The sheet-metal hood of a machine has rounded upright corners and a 45° bevel round its top. Where front and side bevels meet, a hole is left. Design the piece that closes it.

Datum: the corner's upright axis, at the height of the lid's top face.
- Below: the hood's front, 1.5 mm sheet bent round the axis to an outside radius of 22. Its upper edge lies 22.6 below datum.
- On either side: the lid's bevels, 1.5 mm sheet. Each stops 1.5 mm short of the axis, and its outer face falls 1 mm for each mm away from it.
- The outside must look like one surface after painting, with no visible joint.
- It carries no load. Both front corners are alike: 400 a year.

Between two flat bevels and a round corner the surface is a quarter of a cone. Folding can't make that, and a pressing tool would not pay for 400 thumb-sized pieces. I mill it solid from S235, which welds to the hood's sheet and can be ground flush. It weighs about 30 g, so hollowing it would save nothing.

In plan it is a quarter round of 22 mm radius, extended 1.5 mm past the axis on both straight sides to fill the gaps that the bevels leave. It stands on the front's upper edge. A short upright band of 0.6 mm continues the front, then a 45° chamfer of 21 mm runs up in line with both bevels.

The chamfer stops 1 mm from the axis and 1 mm below the lid's face, so there is a small flat on top and no sharp point. The weld covers it. Being symmetrical, one piece fits left and right.

The part in build123d (millimetres):

```python
"""Canopy corner: closes the hood's corner. The origin is on the corner's axis at the front's upper edge, 22.6 below the brief's datum; z runs up."""

import math
from build123d import *

HEIGHT = 1490
SHEET = 1.5  # the hood's sheet, and the gap from each bevel's end to the axis
CORNER = 22  # outside radius of the hood's upright corners, and the size of its bevel
EAVES = HEIGHT - CORNER - SHEET * math.tan(math.radians(22.5))  # where the bevel's inside meets the walls


def plan(z=0):
    return Plane.XY.offset(z)


def outline(plane, points):
    """A polygon; a third number rounds that corner."""
    with BuildSketch(plane) as sketch:
        Polygon(*[p[:2] for p in points], align=None)
        for u, v, radius in (p for p in points if len(p) > 2 and p[2]):
            fillet(sketch.vertices().sort_by_distance((u, v, 0))[0], radius)
    return sketch.sketch


def prism(plane, points, depth, mode=Mode.ADD):
    extrude(outline(plane, points), amount=depth, dir=plane.z_dir, mode=mode)


with BuildPart() as corner:  # welded in where the two bevels meet, and ground flush
    prism(plan(), [(-SHEET, -SHEET), (CORNER, -SHEET), (CORNER, CORNER, CORNER), (-SHEET, CORNER)], HEIGHT - EAVES - 1)
    chamfer([e for e in corner.edges().group_by(Axis.Z)[-1] if min(e.center().X, e.center().Y) > 0.1 - SHEET], CORNER - 1)

result = corner.part
```
